A mains filter board hangs under the earthed steel top of a power supply, and the ends of its soldered pins come within 2.1 mm of the steel. This part insulates the steel from them.

Positions are from the case's front edge (x) and centreline (y), in mm.

- The board covers x 28 to 86, y -47 to 47, except the corner x 28 to 41.5, y -47 to -1.
- In that corner an earth terminal at 33.5/-24.5 is bolted to bare steel.
- Three spacers, 6 in diameter, stand between board and steel at 35/29, 67/22 and 59/-42.
- Behind the board, the steel is cut away from x 88.5.
- At the side y 47, the steel has an opening at x 34.6 to 50.4, from y 46.8 outward. When the case is closed, a hook of its lower half rises through this at x 42.5 to 50, with its tip at y 47.2, and then slides 7.5 forward.
- 230 V mains, air up to 50 °C, flame class V0.
- 20,000 a year.

The film needs only to be a sound insulator that stays flat, so it is 0.5 mm V0 polycarbonate, stuck to the steel. The pins still clear it by 1.6 mm. A steel-rule die cuts it in one stroke, which suits flat sheet with webs of 3 mm or more.

Its outline is the board's own except along the hook's side, and every live pin has film over it. The missing corner leaves bare metal round the earth terminal, and the rear edge stops 2.5 mm short of the opening in the steel.

Two spacers pass through 7 mm holes, 0.5 mm clear all round, so the film can be laid by hand. The third stands 5 mm from the edge. A closed hole there would leave a web of only 1.5 mm, which would tear in cutting, so it is a 7 mm notch open to the side.

Along the hook's side the whole edge stands at y 46, 1 mm inside the board's. At y 47 it would be only 0.2 mm from the hook's tip, and the 0.5 mm play round the spacers would let a hand-laid film stand 0.3 mm in the hook's way. At y 46 the gap is 1.2 mm, and 0.7 mm at worst. The outermost live joint, at y 42.5, stays covered.

CAD program (CadQuery, mm):

```python
"""Filter film."""

import cadquery as cq

FILTER_SCREWS = [(35, 29), (67, 22), (59, -42)]
BOARD_HALF = 47
HOOK_EDGE = 46  # inside the board's edge, to clear the rising hook
FILM = 0.5
SPACER_D = 6
FILTER_OUTLINE = [(28, HOOK_EDGE), (28, -1), (41.5, -1), (41.5, -BOARD_HALF), (86, -BOARD_HALF), (86, HOOK_EDGE)]

film = cq.Workplane("XY").polyline(FILTER_OUTLINE).close().extrude(FILM)

for x, y in FILTER_SCREWS:  # a hole for each spacer; near the edge a notch
    spacer = cq.Workplane("XY")
    if abs(y) > BOARD_HALF - 7:
        spacer = spacer.center(x, y + y / abs(y) * SPACER_D).slot2D(3 * SPACER_D + 1, SPACER_D + 1, 90)
    else:
        spacer = spacer.center(x, y).circle(SPACER_D / 2 + 0.5)
    film = film.cut(spacer.extrude(FILM))

result = film
```
